The contactor, relay and transformer of a sealed motor starter stand on this panel, which also joins their metal parts to earth. Datum: centre of its front face, in mm.

The box leaves 246 × 297. Its bosses take M5 screws at x ±104.8, y ±130.2 and hold the panel's back 10 off the floor. Contactor and relay share a plate with M4 screws at x 7.5 (y 82.5, −24.5, −88) and x 76.5 (y −24.5, −88). Two 7.9 mm nuts stand 2 out of that plate's back at (7.5, 70) and (76.5, −12), with screw ends reaching 5.5. The transformer, 1.05 kg without its fuse block, has M4 screws on a 68 square centred on (−72, 65). The earth lug has one at (−53, −75).

Devices must come off from the front while the box stays on the wall. The whole starter may weigh 6 kg; volume is 4,000 a year.

The panel must be metal to earth the devices, and light because the starter is limited to 6 kg. In 2 mm aluminium it weighs 22.5 × 27.3 × 0.2 cm × 2.7 g/cm³ = 0.33 kg; steel of the same thickness would be 0.96 kg. It is flat, so a laser cuts outline and holes in one setting and no tool is needed for 4,000 a year.

At 225 × 273 mm it clears the box by 10 mm at the sides and 12 mm at top and bottom.

Nobody can hold a nut behind a fitted panel, and 2 mm of aluminium gives an M4 screw fewer than three turns. Ten 5.4 mm holes therefore take pressed-in steel clinch nuts. Two 10 mm holes let the contactor plate's own 7.9 mm nuts through with 1 mm to spare all round, so that plate lies flat. The four corner holes are 5.5 mm for M5.

The part in FreeCAD (millimetres):

```python
"""Back panel."""

import FreeCAD as App
import Part
from FreeCAD import Vector


def corners(x, y):
    return [(-x, y), (x, y), (x, -y), (-x, -y)]


PANEL_W = 225
PANEL_H = 273
PANEL_T = 2
PANEL_SCREWS = corners(104.8, 130.2)
CLINCH_HOLE = 5.4  # for the M4 clinch nuts behind the panel
CONTACTOR_AT, RELAY_DROP, TRANSFORMER_AT, LUG_AT = (42, 29), 83, (-72, 65), (-53, -75)
EAR_X = 34.5
FEET = [(-EAR_X, 41), (EAR_X, -41)]
PLATE_SCREWS = [(-EAR_X, s * 53.5) for s in (1, -1)]
RELAY_FEET = [(EAR_X, 29.5), (-EAR_X, -34), (EAR_X, -34)]
TRANSFORMER_SCREWS = corners(34, 34)


def slab(w, h, z0, z1, r):
    box = Part.makeBox(w, h, z1 - z0, Vector(-w / 2, -h / 2, z0))
    upright = [e for e in box.Edges if abs(e.CenterOfMass.z - (z0 + z1) / 2) < 1e-6]
    return box.makeFillet(r, upright)


def bore(shape, d, z0, z1, at):
    return shape.cut([Part.makeCylinder(d / 2, z1 - z0, Vector(x, y, z0)) for x, y in at])


def shifted(points, by):
    return [(x + by[0], y + by[1]) for x, y in points]


STARTER_SCREWS = [*PLATE_SCREWS, *shifted(RELAY_FEET, (0, -RELAY_DROP))]
PANEL_NUTS = [*shifted(STARTER_SCREWS, CONTACTOR_AT), *shifted(TRANSFORMER_SCREWS, TRANSFORMER_AT), LUG_AT]

part = slab(PANEL_W, PANEL_H, -PANEL_T, 0, r=3)
part = bore(part, 5.5, -PANEL_T, 0, PANEL_SCREWS)
part = bore(part, CLINCH_HOLE, -PANEL_T, 0, PANEL_NUTS)
part = bore(part, 10, -PANEL_T, 0, shifted(FEET, CONTACTOR_AT))

result = part
Part.show(result)
```
